Upper half of a toy's electronics box, which is also the loudspeaker's enclosure. Origin: centre of the joint; y back, z up.

- Room: 81 x 60.3 mm, 17.6 mm high.
- Speaker: 36 mm, rim 2.5 mm, facing up at (0, 6); front at z 13 under 2 mm of squeezed foam. Its clamp lies under the rim, with recesses 0.3 mm deep for the boss ends; the clamp's screws: (16.3, 22.3), (−16.3, −10.3).
- Cell below: top at z −6.4, to be held down through 2 mm pads at (±26, 9).
- Lower half, 80 x 60 mm: screw wells end at z 4, at (−32.5, ±22.5), (32.5, −5), (32.5, 22.5). Its end lips run round the corners to x = ±28; they are 0.95 mm thick and 1.5 high, flush with the inside of a 2 mm wall.
- Half-openings on the joint. Back: USB plug 13 x 7.5 at x 6, its socket 8.94 x 3.2 with the mouth at y 28.9, key 7 at −16, lamp 3 at −8. Front: soft 5.4 mm necks at −24, −15.9, −8.1.

Load: 50 N along each line x = ±19.5. No side actions.

The top has to let sound out and still carry 100 N. I make the lid in ABS, 17 mm high with 2 mm walls. Taken as a strip between the side walls, the top sees 50 N x 18 mm = 900 N·mm. Across the grille about 52 mm of width is left, so the stress is about 26 MPa, and higher at the holes' edges; to be tested.

The grille is 37 holes of 2 mm, formed by pins along the mould's opening. A thin collar round it centres the speaker, and two bosses take the clamp's screws.

Two broad posts reach down past the joint to z = −4.4 and press the cell into its seat through the pads. They are cored from above, as solid ones would leave sink marks.

Four bosses end at z = 4 for the closing screws. A rebate at both ends takes the lower half's lips with 0.15 mm of play. All side openings are notches in the rim, so the mould simply opens and shuts.

The part in CadQuery (millimetres):

```python
"""Core lid."""

from math import cos, radians, sin, tan
import cadquery as cq

THIN = 1.5
DRAFT = 1.0
RIB_DRAFT = 0.6
PILOT_D = 1.8
BOSS_D = 5
LONG_SCREW = 8
WELL_BORE, WELL_D, BOSS_SEAT, FIT = 4.9, 7.1, 0.3, 0.15  # FIT: play on each side between two mouldings
CORE_W = 80
CORE_D = 60
CORE_HIGH = 17
CORE_WALL, CORE_CORNER, CORE_EDGE = 2, 7, 4
LIP_T, LIP_H, LIP_FROM = 0.95, 1.5, 28
CORE_SCREWS, CORE_SCREW_Z = [(-32.5, -22.5), (-32.5, 22.5), (32.5, -5), (32.5, 22.5)], 4  # one stands back, 15 from the radio's antenna on the circuit board in the lower half
CELL_D = 18.6
CELL_Y = 9
CELL_Z = -15.7
CRADLE_X = 26
CELL_PAD = (10, 10, 3.0, 2.0)
USB_X = 6
USB_MOUTH_Y = 28.9
USB_SHELL = (8.94, 6.8, 3.2)
USB_PLUG_ROOM = (13, 7.5)
KEY_X = -16
KEY_D = 7
LAMP_X = -8
PIPE_D = 3
MIC_X = -24
BOOT_GRIP = 0.4
BOOT_NECK_D = 5.4
RELIEF_XS = {"switches": -15.9, "eyes": -8.1}
SPEAKER_AT = (0, 6)
SPEAKER_D = 36
SPEAKER_RIM = 2.5
SPEAKER_GASKET, SPEAKER_SCREW_R, SPEAKER_TURN = (36, 30, 3.0, 2.0), 23, 45
GRILLE_D, GRILLE_PITCH = 2, 4.4
INNER_Y = CORE_D / 2 - CORE_WALL
CEILING = CORE_HIGH - CORE_WALL
SPEAKER_Z = CEILING - SPEAKER_GASKET[3]
SPEAKER_SCREWS = [(SPEAKER_AT[0] + s * SPEAKER_SCREW_R * cos(radians(SPEAKER_TURN)), SPEAKER_AT[1] + s * SPEAKER_SCREW_R * sin(radians(SPEAKER_TURN))) for s in (-1, 1)]
CELL_TOP, CELL_POSTS = CELL_Z + CELL_D / 2, [(s * CRADLE_X, CELL_Y) for s in (-1, 1)]


def post(d, tip, root, at=(0, 0), draft=RIB_DRAFT):
    """A round post or core pin along z: d across at its tip, growing toward its root by the draft."""
    high = abs(root - tip)
    return cq.Workplane(obj=cq.Solid.makeCone(d / 2, d / 2 + high * tan(radians(draft)), high, cq.Vector(*at, tip), cq.Vector(0, 0, root - tip)))


def pilot(mouth, floor, at=(0, 0)):
    """The core pin of a screw's pilot hole: it has its size halfway down."""
    return post(PILOT_D - abs(mouth - floor) * tan(radians(RIB_DRAFT)), floor, mouth, at)


def outline(inset):
    """The core's rounded outline on the parting, inset all round."""
    return cq.Sketch().rect(CORE_W - 2 * inset, CORE_D - 2 * inset).vertices().fillet(CORE_CORNER - inset)


def tub(depth, inset=0):
    """A core half's outside, or the room inset in it; depth is signed, from the parting."""
    return (
        cq.Workplane()
        .placeSketch(outline(inset))
        .extrude(depth * (1 - inset / abs(depth)), taper=DRAFT)
        .edges(">Z" if depth > 0 else "<Z")
        .fillet(CORE_EDGE - inset)
    )


def lip(play):
    """Along both ends, it locates one half in the other."""
    high = LIP_H + 2 * play
    return (
        cq.Workplane()
        .placeSketch(outline(CORE_WALL - LIP_T - play))
        .extrude(high)
        .cut(cq.Workplane().placeSketch(outline(CORE_WALL + play)).extrude(high))
        .cut(cq.Workplane().box(2 * (LIP_FROM - play), 2 * CORE_D, 4 * high))
    )


def openings():
    """Socket, key, lamp, microphone and leads all lie on the parting, so the moulds need no slides. Each fills its hole: the core is the speaker's closed box."""
    back = (
        cq.Workplane("XZ", origin=(0, INNER_Y - 0.5, 0))
        .pushPoints([(USB_X, 0)])
        .slot2D(USB_SHELL[0] + 0.7, USB_SHELL[2] + 0.5)
        .pushPoints([(KEY_X, 0)])
        .circle((KEY_D + 0.4) / 2)
        .pushPoints([(LAMP_X, 0)])
        .circle((PIPE_D + 2 * FIT) / 2)
        .extrude(-2 * CORE_WALL)
    )
    plug = (
        cq.Workplane("XZ", origin=(0, USB_MOUTH_Y + 0.1, 0))
        .pushPoints([(USB_X, 0)])
        .slot2D(*USB_PLUG_ROOM)
        .extrude(-CORE_WALL)
    )
    front = (
        cq.Workplane("XZ", origin=(0, 0.5 - INNER_Y, 0))
        .pushPoints([(x, 0) for x in (MIC_X, *RELIEF_XS.values())])
        .circle((BOOT_NECK_D - BOOT_GRIP) / 2)
        .extrude(2 * CORE_WALL)
    )
    return back.union(plug).union(front)


seat = SPEAKER_Z - SPEAKER_RIM
part = tub(CORE_HIGH).cut(tub(CORE_HIGH, CORE_WALL)).cut(lip(FIT))
for at, end in [(at, CORE_SCREW_Z) for at in CORE_SCREWS] + [(at, seat - BOSS_SEAT) for at in SPEAKER_SCREWS]:
    part = part.union(post(BOSS_D, end, CEILING + 0.5, at))
    part = part.cut(pilot(end, min(end + LONG_SCREW + 1, CEILING + 0.6), at))

# speaker seat and grille
part = part.union(
    post(SPEAKER_D + 2.6, seat + 0.3, CEILING + 0.5, SPEAKER_AT)
    .cut(post(SPEAKER_D + 0.4, CEILING + 0.5, seat, SPEAKER_AT))
)
for ring in range(4):
    part = part.cut(
        cq.Workplane(origin=(*SPEAKER_AT, SPEAKER_Z))
        .polarArray(ring * GRILLE_PITCH, 0, 360, 6 * ring or 1)
        .circle(GRILLE_D / 2)
        .extrude(3 * CORE_WALL)
    )

# broad posts, cored from above, hold the cell down through its pads
for at in CELL_POSTS:
    part = part.union(post(WELL_D, CELL_TOP + CELL_PAD[3], CEILING + 0.5, at))
    part = part.cut(post(WELL_BORE - 0.5, CELL_TOP + CELL_PAD[3] + THIN, CORE_HIGH, at))

result = part.cut(openings())
```
